All filling, arming and ground power of a spacecraft pass through one removable side, which also holds a star tracker. The side is a 12 mm honeycomb core between two of these skins. Positions are in mm, across from the side's centreline and up from the axis of the spacecraft's wings, which lies 480 below the body's top.
- M5 fixing screws: ±200 across, at -560, -225, 115 and 450.
- Eight M16 fittings, clamped by nuts 24 across flats: (14, 0), (72, 0), (130, 0), (-32, 90), (150, 90), (-130, 13), (-130, 133), (-130, -140).
- Star tracker, 0.55 kg: a 100 mm barrel at (0, 290), with four M4 inserts in the core on a radius of 62, at 45° to the axes.
- The side must slide over five of the fittings, which are already welded to their pipes.
- Feet end at -636, the body's top is at 480, the corners are at ±236.
- Two skins a year.

Two flat skins a year with many holes suit laser cutting: the hole pattern costs no tool and comes out in one setting. The sheet is 0.5 mm 5052-H32, and 440 × 1,114 mm to fit between feet and top.

Five fittings are fixed to rigid pipes when the side goes on, so their holes need play. All eight are 16.5 mm, 0.25 mm all round an M16 thread. A nut of 24 mm still covers the gap and bears on the sheet.

The closest two fittings stand 58 mm apart. That leaves 41.5 mm of metal between their holes, and 30 mm between nuts measured over their 27.7 mm corners.

The tracker's barrel gets a 102 mm opening. Its four screws hold in the core's inserts, so the skin has 4.5 mm holes over them and carries no thread.

The pattern is not symmetrical, but a flat sheet has no front or back: both skins lie the same way round, and one cut file makes the pair.

The part in CadQuery (millimetres):

```python
"""Service panel skin."""

import math
import cadquery as cq

RING_TOP = 1110
WING_Z, BODY_H = 1780, 1150
BODY_FOOT = RING_TOP - WING_Z
BODY_TOP = BODY_FOOT + BODY_H
SIDE_SKIN, SIDE_HALF = 0.5, 220
SIDE_SCREW_U, SIDE_SCREW_ROWS = 200, (-560, -225, 115, 450)
FOOT_H = 34
SIDE_BOTTOM = BODY_FOOT + FOOT_H + 2
STUD_U = 14
TRACKER_AT, TRACKER_D, TRACKER_SCREW_R = 290, 100, 62
STUD_WAY = 16.5
ARMING_PLUG_AT, UMBILICAL_AT = (130, 0), (72, 0)  # u and height in the service side
FILL_STUB_U = 32
FILL_LEVEL = 90
FILLS = {"Fuel": (-FILL_STUB_U, FILL_LEVEL), "Oxidiser": (150, FILL_LEVEL), "Pressurant": (-130, 13), "Hydrazine": (-130, 133), "Helium": (-130, -140)}
CLEAR = {4: 4.5, 5: 5.5}


def polar(r, angle):
    return r * math.cos(math.radians(angle)), r * math.sin(math.radians(angle))


def circle_of(r, count, start=0):
    return [polar(r, start + 360 * k / count) for k in range(count)]


SIDE_OUTLINE = [(-SIDE_HALF, SIDE_BOTTOM), (SIDE_HALF, SIDE_BOTTOM), (SIDE_HALF, BODY_TOP), (-SIDE_HALF, BODY_TOP)]
SIDE_SCREWS = [(u, h) for u in (-SIDE_SCREW_U, SIDE_SCREW_U) for h in SIDE_SCREW_ROWS]
SERVICE_PORTS = [*FILLS.values(), ARMING_PLUG_AT, UMBILICAL_AT]
TRACKER_INSERTS = [(x, TRACKER_AT + y) for x, y in circle_of(TRACKER_SCREW_R, 4, 45)]

result = (
    cq.Workplane("XY")
    .polyline(SIDE_OUTLINE)
    .close()
    .extrude(SIDE_SKIN)
    .pushPoints(SIDE_SCREWS)
    .circle(CLEAR[5] / 2)
    .cutBlind(SIDE_SKIN)
    .pushPoints([(STUD_U, 0)] + SERVICE_PORTS)
    .circle(STUD_WAY / 2)
    .cutBlind(SIDE_SKIN)
    .pushPoints([(0, TRACKER_AT)])
    .circle((TRACKER_D + 2) / 2)
    .cutBlind(SIDE_SKIN)
    .pushPoints(TRACKER_INSERTS)
    .circle(CLEAR[4] / 2)
    .cutBlind(SIDE_SKIN)
)
```
